Design the arm that carries a quadcopter's rear right motor. Datum: frame centre, x right, y forward, in mm.

- Motor on top at (98.5, −88): 18 N upward, M3 threads 16 to 19 apart across the centre, at 45° to the arm. Its shaft clip, 7 across, stands 1.5 out of the base. A flat skid, 27 x 22, is clamped below.
- Two plates grip the root; their edge lies 97 from the motor axis. M3 screws at (21, −19.5) and (4, −14). All arms will take your thickness.
- The root stops on a star-shaped key at the origin, with flanks from (0, −12) via (2.2, −2.2), radius 2, to (12, 0). Other roots lie beyond x = 0 and y = 0.
- Screw heads 6.7 across sit above (15.25, −15.25) and (10, −10). A 2 mm hex key must reach them, and the arm must trap them.

Schools break arms weekly, so spares must be cheap. 1,200 a year, plus spares.

Cheap spares decide the material: phenolic laminate, routed flat. Carbon would be far stiffer but costs several times as much.

The arm is 5.5 mm thick. Its neck narrows from 14 mm at the plates to 9.6 mm near the motor, as the bending moment falls. At 18 N the stress is 18 x 86 / 60.5 ≈ 26 MPa where the neck is 12 mm wide. The motor rises about 5 mm, which is the price of this material.

Radial slots in the pad take any motor from 16 to 19 mm. A recess 8 mm across and 2 mm deep clears the shaft clip.

All four root holes are 3.1 mm. For the clamp screws that limits the motor's sideways play to about 0.6 mm each way. The other two let the hex key through but hold back the heads. The root's end follows the key's vee with 0.02 mm to spare, less than the screws' play, so an arm pushed home bears on the key.

CAD program (OpenSCAD, mm):

```openscad
// Rear right arm. The origin is on the motor's axis, at the arm's underside; x runs outward along the arm and z up.

$fn = 96;
eps = 0.01;

REAR_MOTOR = [98.5, -88];
REAR_ANGLE = -41;
REAR_NUT = [21, -19.5];
REAR_INNER_NUT = [4, -14];
STACK = 30.5;  // the standard squares of flight controllers
SMALL_STACK = 20;
ARM_T = 5.5;
M3_HOLE = 3.2;
CLAMP_HOLE = 3.1;
// Corners are [x, y, radius]
MOTOR_PAD = [[-19, 5, 22], [-7.5, 12.2, 4.5], [-0.5, 9.5, 10], [7, 10.5, 5], [18, 3, 4.5]];
REAR_NECK = [[-97, 7, 0], [-86, 6, 80], [-27, 4.8, 30]];
MOTOR_CIRCLES = [16, 19];  // the standard 16 x 16 and 16 x 19 motor patterns
CLIP_RECESS_D = 8;  // clears the clip on the motor's shaft
CLIP_RECESS_DEPTH = 2;
TIP_HOLE_AT = 12;
TIP_HOLE_D = 5.5;
KEY_TIP = 12;
KEY_WAIST = 2.2;
KEY_SEAT_R = 2;
ROOT_CORNER_R = 2;
ROOT_GAP = 0.02;  // less than the screws' play, so that a root pushed home bears on the key
REAR_ROOT = [
    [[24.5, -12, 20], [14.5, -ROOT_GAP, 3]],
    [[ROOT_GAP, -16, 3], [8, -25.5, 4], [17.5, -27.5, 6]]
];

function unit(v) = v / norm(v);

// The points that round corner c, between its neighbours a and b, by the corner's radius.
function rounded(a, c, b) =
    let (p = [c[0], c[1]], r = c[2])
    r == 0 ? [p] :
    let (
        u = unit([a[0], a[1]] - p),
        v = unit([b[0], b[1]] - p),
        half = acos(u * v) / 2,
        inward = unit(u + v),
        centre = p + inward * r / sin(half),
        middle = atan2(-inward[1], -inward[0]),
        sweep = (u[0] * v[1] - u[1] * v[0] < 0 ? 1 : -1) * (180 - 2 * half),
        steps = ceil($fn / 4)
    )
    [for (i = [0 : steps])
        let (t = middle + sweep * (i / steps - 0.5))
        centre + r * [cos(t), sin(t)]];

// The outline of straight lines from corner to corner, each corner rounded by its radius.
module shape(corners) {
    n = len(corners);
    polygon([for (i = [0 : n - 1])
        each rounded(corners[(i + n - 1) % n], corners[i], corners[(i + 1) % n])]);
}

// Four radial slots from the small motor pattern to the large one.
module motor_slots() {
    for (a = [45 : 90 : 315])
        rotate(a)
            hull()
                for (d = MOTOR_CIRCLES)
                    translate([d / 2, 0]) circle(d = M3_HOLE);
}

// A point of the frame's plan in the coordinates of the right-hand arm.
function along_arm(p) =
    let (
        x = p[0] - REAR_MOTOR[0],
        y = p[1] - REAR_MOTOR[1],
        c = cos(REAR_ANGLE),
        s = sin(REAR_ANGLE)
    )
    [x * c + y * s, y * c - x * s];

module through_hole(at, d) {
    translate([at[0], at[1], -eps]) cylinder(d = d, h = ARM_T + 2 * eps);
}

vee = [[KEY_TIP, 0, ROOT_CORNER_R], [KEY_WAIST, KEY_WAIST, KEY_SEAT_R], [0, KEY_TIP, ROOT_CORNER_R]];
seat = [for (p = vee) [p[0] + ROOT_GAP, -(p[1] + ROOT_GAP), p[2]]];
root = [for (p = concat(REAR_ROOT[0], seat, REAR_ROOT[1])) concat(along_arm(p), [p[2]])];
edge = concat(REAR_NECK, MOTOR_PAD);

difference() {
    linear_extrude(ARM_T)
        difference() {
            shape(concat(
                [for (i = [len(edge) - 1 : -1 : 0]) edge[i]],
                root,
                [for (p = edge) [p[0], -p[1], p[2]]]
            ));
            motor_slots();
        }

    // Two holes for the arm screws; two more let a hex key through to a stack screw on either square, and are too small for its head
    for (p = [REAR_NUT, REAR_INNER_NUT, [STACK / 2, -STACK / 2], [SMALL_STACK / 2, -SMALL_STACK / 2]])
        through_hole(along_arm(p), CLAMP_HOLE);

    through_hole([TIP_HOLE_AT, 0], TIP_HOLE_D);

    translate([0, 0, ARM_T - CLIP_RECESS_DEPTH])
        cylinder(d = CLIP_RECESS_D, h = CLIP_RECESS_DEPTH + eps);
}
```
